Torque reaches the last pinion of a servo through this wheel, about 1.2 N·m at stall. A 10-tooth pinion drives it at 4.8:1 (module 0.3, shift +0.6, axis 8.7 mm away). It is pressed on a hardened stub with 12 shortened teeth of module 0.4, shift +0.6, 5.5 mm across the tips and 3.1 mm long, rising from a step at z = 0. The driving teeth span z -0.25 to 3.05. Another gear turns just below z = -0.25, a bearing lies above z = 3.25, the flange of the driving pinion's upper bush (4.5 mm across, on that pinion's axis) lies above z = 3.15, and the output shaft's surface is 7.5 mm from the wheel's axis. Expect grease, indoor temperatures and 3,000 pieces a year.

Ten teeth at 4.8:1 make 48 here. With a shift of -0.6 the pair runs at its standard 8.7 mm centres. The tip circle is 14.6 mm, which passes the output shaft with 0.2 mm to spare, so a coarser module with these teeth would not fit.

That leaves face width to carry the load. At stall the teeth see 1.2 N·m / 6.77 mm = 177 N, and I use 3 mm, nearly all the height there is: 0.25 mm remains to the gear below and to the bearing above, and 0.15 mm to the bush flange, under which the teeth pass. The steel is 16MnCr5, case-hardened, and the faces are ground flat afterwards.

A plain round press fit would have to carry 1.2 N·m by friction. Instead the hole is broached to the stub's tooth form, so twelve keys drive it. The press is 0.012 mm on the tips only. The flanks have 0.01 mm play, and the keys end 0.16 mm short of the stub's root.

The part in CadQuery (millimetres):

```python
"""Third wheel."""

import math
import cadquery as cq

FIRST_PINION = (0.3, 12, 0.75, 4.55, 0.015)
THIRD_WHEEL = (0.3, 48, -0.6, 14.6, 0.008)
THIRD_PINION = (0.4, 12, 0.6, 6.04, 0.008)
PRESSURE_ANGLE = 20
THIRD_STUB_D = 5.5
STUB_PRESS, STUB_BOND, KEY_PLAY, KEY_RELIEF = 0.012, 0.03, 0.01, 0.4  # play on each flank of a wheel's keys, which end this part of the module above the stub's rounded root
THIRD_WHEEL_B = 3


def polar(r, angle):
    return r * math.cos(angle), r * math.sin(angle)


def root_d(gear):
    module, teeth, shift, *_ = gear
    return module * (teeth - 2.5 + 2 * shift)


def gear_outline(gear, tip_d=None, root_play=0, flank_play=0):
    """Involute teeth, the first on +X; tip_d shortens them, and the plays widen them to a hole that takes them."""
    module, teeth, shift, full_d, thinning = gear
    alpha, pitch = math.radians(PRESSURE_ANGLE), 2 * math.pi / teeth
    base, root, tip = module * teeth / 2 * math.cos(alpha), root_d(gear) / 2 + root_play, (tip_d or full_d) / 2
    start = max(base, root)

    def half(r):
        roll = math.acos(min(base / r, 1))
        return (math.pi / 2 + 2 * shift * math.tan(alpha) - thinning / module) / teeth + flank_play / base + math.tan(alpha) - alpha - math.tan(roll) + roll

    flank = [start + (tip - start) * (k / 5) ** 1.5 for k in range(6)]
    outline = cq.Workplane("XY").moveTo(*polar(root, -half(start)))
    for at in (k * pitch for k in range(teeth)):
        if start > root:
            outline = outline.lineTo(*polar(start, at - half(start)))
        outline = (
            outline
            .spline([polar(r, at - half(r)) for r in flank[1:]], includeCurrent=True)
            .threePointArc(polar(tip, at), polar(tip, at + half(tip)))
            .spline([polar(r, at + half(r)) for r in flank[-2::-1]], includeCurrent=True)
        )
        if start > root:
            outline = outline.lineTo(*polar(root, at + half(start)))
        outline = outline.threePointArc(polar(root, at + pitch / 2), polar(root, at + pitch - half(start)))
    return outline.close()


def keyed_hole(pinion, stub_d):
    """The broached hole of a wheel, tight on the tips of its pinion's shortened teeth; the thin first pinion is bonded, as a press would close its bore."""
    fit = STUB_BOND if pinion == FIRST_PINION else -STUB_PRESS
    return gear_outline(pinion, stub_d + fit, KEY_RELIEF * pinion[0], KEY_PLAY)


gear = THIRD_WHEEL
face = THIRD_WHEEL_B
mate = THIRD_PINION
stub_d = THIRD_STUB_D

result = gear_outline(gear).extrude(face).cut(keyed_hole(mate, stub_d).extrude(face))
```
